- Clamps a motor's rear ball bearing in its seat, so that the shaft cannot move forwards.
- Bearing: 19 outside, 6 wide; its inner ring, 10.2 across, turns. Its outer ring stands 0.15 out of a 22.6 mm boss.
- Take the ring's exposed face as datum. Three M2 screws come through lugs on the boss from behind, at radius 12, at 110, 230 and 350°, and end 2.2 beyond that face.
- Pull on the shaft: 58 N, besides the screws' own clamping.
- Live pins stand at radius 17.2 and come within 3.2 of the datum; keep 1.5 from them.
- No nut can be held behind the part at assembly.
- 50,000 a year, at about 100 °C inside a closed housing.

The screws arrive blind, so the plate itself must hold their threads. That rules out soft aluminium at this thickness. I use S355 steel, 1.5 mm thick: it gives nearly four turns of M2, for about 58/3 = 19 N of pull a screw plus clamping.

A flat part at this volume is pierced and blanked in a progressive die, then tapped and zinc-plated.

The hole is 16 mm, so the plate covers the outer 1.5 mm of the ring, its chamfer included, and stays 2.9 mm clear of the turning inner ring. The body is a 23 mm disc. Three ears of 5.2 mm diameter carry the threads and reach radius 14.6, well inside the live pins. Fillets of 0.6 mm join ears and disc.

The plate stays flat, because the ring's 0.15 mm projection already ensures that it presses on the bearing and not on the boss.

CAD program (CadQuery, mm):

```python
"""Bearing keeper. Lies on the rear bearing's outer ring, whose exposed face is at z = 1.5; three screws come from +z and draw it towards the boss."""

import math
import cadquery as cq

LIP_D = 16
KEEPER_OD, KEEPER_T, KEEPER_EAR_D = 23, 1.5, 5.2
KEEPER_R = 12
KEEPER_ANGLE = 110
KEEPER_SCREWS = 3


def polar(r, angle):
    return r * math.cos(math.radians(angle)), r * math.sin(math.radians(angle))


def around(r, first, count):
    return [polar(r, first + 360 * k / count) for k in range(count)]


KEEPER_HOLES = around(KEEPER_R, KEEPER_ANGLE, KEEPER_SCREWS)


keeper = (
    cq.Workplane("XY")
    .circle(KEEPER_OD / 2)
    .circle(LIP_D / 2)
    .extrude(KEEPER_T)
    .pushPoints(KEEPER_HOLES)
    .circle(KEEPER_EAR_D / 2)
    .extrude(KEEPER_T)
)

# The corners where the ears meet the rim
keeper = (
    keeper.edges("|Z")
    .filter(lambda e: abs(math.hypot(e.Center().x, e.Center().y) - KEEPER_OD / 2) < 0.001)
    .fillet(0.6)
)

result = keeper.pushPoints(KEEPER_HOLES).circle(2 / 2).cutThruAll()
```
